The hardest-worked small gear of a 3.3 N m servo drives the output wheel: 42 teeth of module 0.4 with a shift of -0.4, on centres of 11 mm, at about 3.2 to 1. It runs on a ground 2 mm pin between a brass thrust face at height 0 and another gear 7.65 mm below; a hardened steel wheel 2.3 mm thick, lying 0.25 to 2.55 mm below the thrust face, must turn as one with it, and the output wheel lies at 2.85 to 7.35 mm. Peak torque is about 1.1 N m for moments, in grease, play here is felt at the output, and the yearly number is 5,000.

At stall the teeth pass 3.3 N m / 8.4 mm = 393 N, so this gear is 16MnCr5, turned, hobbed and case-hardened.

The ratio and the 11 mm centres give 13 teeth of module 0.4. A shift of +0.4 avoids undercut and leaves 1.2 mm of steel between the 4.52 mm roots and the bore. The teeth are thinned by only 0.015 mm and the bore is 2.03 mm, since play here reaches the output.

It is 7.5 mm long, which leaves 0.15 mm of end play and a long bearing on the pin. At the upper end the teeth are turned down to 5.7 mm over 2.45 mm and press into the steel wheel. They act as a spline, so the torque does not depend on friction. The shoulder they leave sets the wheel's height.

The remaining 5.05 mm of full teeth covers the output wheel's 4.5 mm face with some over at both ends.

CAD program (CadQuery, mm):

```python
"""Third pinion, drawn upside down: height 0 is its upper end, 0.1 mm below the thrust face, and heights run down from there."""

import math
import cadquery as cq


class Teeth:
    def __init__(self, module, count, shift, backlash=0.025, pressure=20):
        self.module = module
        self.count = count
        self.shift = shift
        self.backlash = backlash
        self.pressure = pressure

    @property
    def tip_d(self):
        return self.module * (self.count + 2 + 2 * self.shift)

    @property
    def root_d(self):
        return self.module * (self.count - 2.5 + 2 * self.shift)


SHIFT = 0.4  # pinions out, wheels in
CLOSE = 0.015
PINION_3 = Teeth(0.4, 13, SHIFT, CLOSE)
CENTRE_PIN_D = 2
GEAR_PLAY = 0.03
BORE_3 = CENTRE_PIN_D + GEAR_PLAY
STUB_3_D = 5.7
STUB_3_L = 2.45
PINION_3_L = 7.5
EDGE = 0.1  # broken edges of small turned pieces


def polar(radius, degrees):
    return radius * math.cos(math.radians(degrees)), radius * math.sin(math.radians(degrees))


def tooth_gaps(teeth, length):
    """The gaps between involute teeth, with a tooth on +x."""
    pressure = math.radians(teeth.pressure)
    pitch_r = teeth.module * teeth.count / 2
    base_r, root_r, out_r = pitch_r * math.cos(pressure), teeth.root_d / 2, teeth.tip_d / 2 + 0.1 * teeth.module
    thickness = teeth.module * (math.pi / 2 + 2 * teeth.shift * math.tan(pressure)) - teeth.backlash

    def flank(radius, side):
        roll = math.acos(min(base_r / radius, 1))
        half_tooth = thickness / (2 * pitch_r) + math.tan(pressure) - pressure - math.tan(roll) + roll
        return polar(radius, side * (180 / teeth.count - math.degrees(half_tooth)))

    middle_r = (base_r + out_r) / 2
    gap = (
        cq.Workplane("XY")
        .moveTo(*flank(root_r, -1))
        .lineTo(*flank(base_r, -1))
        .threePointArc(flank(middle_r, -1), flank(out_r, -1))
        .lineTo(out_r + teeth.module, 0)
        .lineTo(*flank(out_r, 1))
        .threePointArc(flank(middle_r, 1), flank(base_r, 1))
        .lineTo(*flank(root_r, 1))
        .close()
        .extrude(length)
        .val()
    )
    return (
        cq.Workplane("XY")
        .polarArray(0, 180 / teeth.count, 360, teeth.count)
        .eachpoint(lambda loc: gap.moved(loc))
    )


def pinion_outside(teeth, stub_d, stub_l, length):
    """From the stub's end, at height 0, to the end of the full teeth."""
    tip, stub = teeth.tip_d / 2, stub_d / 2
    return [(stub - EDGE, 0), (stub, EDGE), (stub, stub_l), (tip, stub_l), (tip, length - EDGE), (tip - EDGE, length)]


teeth = PINION_3
bore_d = BORE_3
stub_d = STUB_3_D
stub_l = STUB_3_L
length = PINION_3_L

bore = bore_d / 2
blank = (
    cq.Workplane("XZ")
    .polyline([(bore, EDGE), (bore + EDGE, 0), *pinion_outside(teeth, stub_d, stub_l, length), (bore + EDGE, length), (bore, length - EDGE)])
    .close()
    .revolve(360, (0, 0, 0), (0, 1, 0))
)

result = blank.cut(tooth_gaps(teeth, length))
```
